- Insulates the lower half of a fan motor's stator, carries its wire terminals and spaces the circuit board.
- Datum: the core's lower face, z = 0, on the motor axis; core 8 mm high toward +z. A second insulator covers its upper half.
- Core: four teeth 4 mm wide, slots from 6.8 to 13.2 mm radius with 1 mm corners and 2.4 mm openings. Notches of 0.6 mm radius lie at 13.2 mm radius, 28° past each tooth.
- Bearing tube below the core: 11 mm across.
- Three terminal pins, 1 mm, at 13.1 mm radius under three of the teeth. Their upper ends stay at z = -0.7, clear of the core.
- Board's upper face: z = -6.5.
- Magnet turning outside: bore 31 mm.
- Coils: 90 turns of 0.28 mm wire on each tooth, 2.7 mm thick, from 7.6 to 11.2 mm radius.
- Flame class V-0; 100,000 a year.

Wire tension, solder heat and insulation all meet in this piece. It is injection moulded in PA6 V0, open toward the core so that two mould halves release it. Liners and feet are drafted 0.5°. Cheeks and posts are drawn straight; they need the same draft, 0.03 mm a side over their 3 mm, before the mould is cut.

- **Liners:** just under 0.7 mm thick, they reach 3.95 mm up the slots and so stop short of the core's middle, leaving room for the upper ones. Small ribs on them enter the core's notches, so the piece fits in the right sense only.
- **Disc:** 0.7 mm thick, 29.4 mm across, with an 11.4 mm hole round the tube.
- **Cheeks:** 3 mm high, inside and outside each coil, against 2.7 mm of winding.
- **Posts:** 2.6 mm across with 0.96 mm holes, which grip the 1 mm pins over 3 mm. All four teeth have one, though three are used.
- **Feet:** four, 1.6 mm thick at the root, end at z = -6.5. The board is soldered while resting on them, so they set its height.

The part in FreeCAD (millimetres):

```python
"""Terminal insulator. Holds the pins and stands on the board."""

import math

import FreeCAD as App
import Part
from FreeCAD import Vector

DRAFT = 1
STRUT_H = 3.8
TUBE_FOOT_D = 11
SHEETS, SHEET_T, STACK_Z = 16, 0.5, 11.5
STATOR_R = 14.8
TIP_R = 13.2
YOKE_R = 6.8
TOOTH_W = 4
SLOT_W = 2.4
NOTCH_R, NOTCH_ANGLE = 0.6, 28  # a notch 28 degrees past each tooth takes a rib of the liners, so the stack fits one side up only
LINER, LINER_PLAY, CHEEK_H = 0.7, 0.02, 3
FOOT_D, FOOT_Y = 1.6, 3.2  # four feet that the board is soldered against
PIN_R = 13.1
PIN_D = 1
PIN_PRESS = 0.04
POST_D = 2.6
BOARD_T = 1
BOARD_Z = STRUT_H + 0.2
STACK_H = SHEETS * SHEET_T

UP, DOWN = Vector(0, 0, 1), Vector(0, 0, -1)


def polar(shape, start=0):
    """Four places around the axis, turned with their angle."""
    return [shape.rotated(Vector(), UP, start + 90 * i) for i in range(4)]


def point(radius, angle):
    """A point at z = 0, by its angle in degrees."""
    a = math.radians(angle)
    return Vector(radius * math.cos(a), radius * math.sin(a), 0)


def drafted(arcs, height, shrink=0):
    """A prism whose outline draws in by shrink over its height.

    The outline runs counterclockwise through arcs, joined by lines where they
    are apart. Each is (centre, radius, start, end), with the angles of its
    outward normal; the radius of a hollow arc is negative, that of an inner
    corner is 0.
    """

    def rise(centre, radius, angle):
        low = centre + point(radius, angle)
        high = centre + point(radius - shrink, angle) + Vector(0, 0, height)
        return low, high

    sides, base, top = [], [], []
    for arc, following in zip(arcs, arcs[1:] + arcs[:1]):
        centre, radius, start, end = arc
        low, high = rise(centre, radius, min(start, end))
        sweep = abs(end - start)
        sides.append(Part.makeLine(low, high).revolve(centre, UP, sweep))
        if radius:
            base.append(Part.Vertex(low).revolve(centre, UP, sweep))
        top.append(Part.Vertex(high).revolve(centre, UP, sweep))

        low, high = rise(centre, radius, end)
        next_low, next_high = rise(*following[:3])
        if low.distanceToPoint(next_low) > 1e-6:
            sides.append(Part.Face(Part.makePolygon([low, next_low, next_high, high, low])))
            base.append(Part.makeLine(low, next_low))
            top.append(Part.makeLine(high, next_high))
    caps = [Part.Face(Part.Wire(base)), Part.Face(Part.Wire(top))]
    return Part.makeSolid(Part.makeShell(sides + caps))


def slots(liner, height, shrink=0):
    """The four winding slots of the stator, less a liner."""
    axis = Vector()
    rim = TIP_R - liner
    corner = 1 - liner
    tip = math.degrees(math.asin((TOOTH_W / 2 + 1) / (TIP_R - 1)))
    yoke = math.degrees(math.asin((TOOTH_W / 2 + 1) / (YOKE_R + 1)))

    arcs = [(point(TIP_R - 1, tip), corner, -90, tip)]
    start = tip
    if liner < NOTCH_R:
        notch = NOTCH_R - liner
        # half angles of the notch, seen from the axis and from its own centre
        a = math.degrees(math.acos((rim**2 + TIP_R**2 - notch**2) / (2 * rim * TIP_R)))
        b = 180 - math.degrees(math.acos((notch**2 + TIP_R**2 - rim**2) / (2 * notch * TIP_R)))
        arcs += [
            (axis, rim, tip, NOTCH_ANGLE - a),
            (point(rim, NOTCH_ANGLE - a), 0, NOTCH_ANGLE - a, NOTCH_ANGLE - b),
            (point(TIP_R, NOTCH_ANGLE), notch, NOTCH_ANGLE - b, NOTCH_ANGLE + b),
            (point(rim, NOTCH_ANGLE + a), 0, NOTCH_ANGLE + b, NOTCH_ANGLE + a),
        ]
        start = NOTCH_ANGLE + a
    arcs += [
        (axis, rim, start, 90 - tip),
        (point(TIP_R - 1, 90 - tip), corner, 90 - tip, 180),
        (point(YOKE_R + 1, 90 - yoke), corner, 180, 270 - yoke),
        (axis, -(YOKE_R + liner), 270 - yoke, 180 + yoke),
        (point(YOKE_R + 1, yoke), corner, 180 + yoke, 270),
    ]
    return polar(drafted(arcs, height, shrink))


def windings(height, grow=0):
    """The room for the coils, with the openings of the slots at the rim."""
    x, y = STATOR_R - 1 - 6 / 2, SLOT_W / 2
    opening = Part.Face(Part.makePolygon([
        Vector(x, -y, 0),
        Vector(x, y, 0),
        Vector(x, y + grow, height),
        Vector(x, -y - grow, height),
        Vector(x, -y, 0),
    ])).extrude(Vector(6, 0, 0))
    return slots(LINER, height, -grow) + polar(opening, 45)


def insulator(hole):
    """Lies under the stack's face at z = 0; its liners reach up the slots to meet those from the other side."""
    reach = STACK_H / 2 - 0.05
    draw = reach * math.tan(math.radians(DRAFT / 2))
    plate = Part.makeCylinder(STATOR_R - 0.1, LINER, Vector(0, 0, -LINER)).cut(
        Part.makeCylinder(TUBE_FOOT_D / 2 + 0.2, LINER, Vector(0, 0, -LINER))
    )
    liners = slots(LINER_PLAY, reach, draw)

    bottom = Vector(0, 0, -LINER - CHEEK_H)
    ring = Part.makeCylinder(YOKE_R + LINER - 0.1, CHEEK_H, bottom).cut(
        Part.makeCylinder(YOKE_R - 0.2, CHEEK_H, bottom)
    )
    end = (TOOTH_W + 4 - 0.9) / 2
    cheek = drafted(  # cheeks keep the coils on the teeth
        [
            (Vector(PIN_R, end, -LINER), 0.9 / 2, 0, 180),
            (Vector(PIN_R, -end, -LINER), 0.9 / 2, 180, 360),
        ],
        -CHEEK_H,
    )
    post = Part.makeCylinder(POST_D / 2, CHEEK_H, Vector(PIN_R, 0, -LINER - CHEEK_H))
    pin = Part.makeCylinder(hole / 2, LINER + CHEEK_H, Vector(PIN_R, 0, -LINER - CHEEK_H))

    body = plate.multiFuse(liners + [ring] + polar(cheek) + polar(post))
    body = body.cut(windings(-LINER - CHEEK_H))
    body = body.cut(windings(reach, draw))
    return body.cut(polar(pin)).removeSplitter()


foot_h = STACK_Z - BOARD_Z - BOARD_T - LINER
foot = Part.makeCone(
    FOOT_D / 2,
    FOOT_D / 2 - foot_h * math.tan(math.radians(DRAFT / 2)),
    foot_h,
    Vector(PIN_R, FOOT_Y, -LINER),
    DOWN,
)

result = insulator(PIN_D - PIN_PRESS).multiFuse(polar(foot)).removeSplitter()
Part.show(result)
```
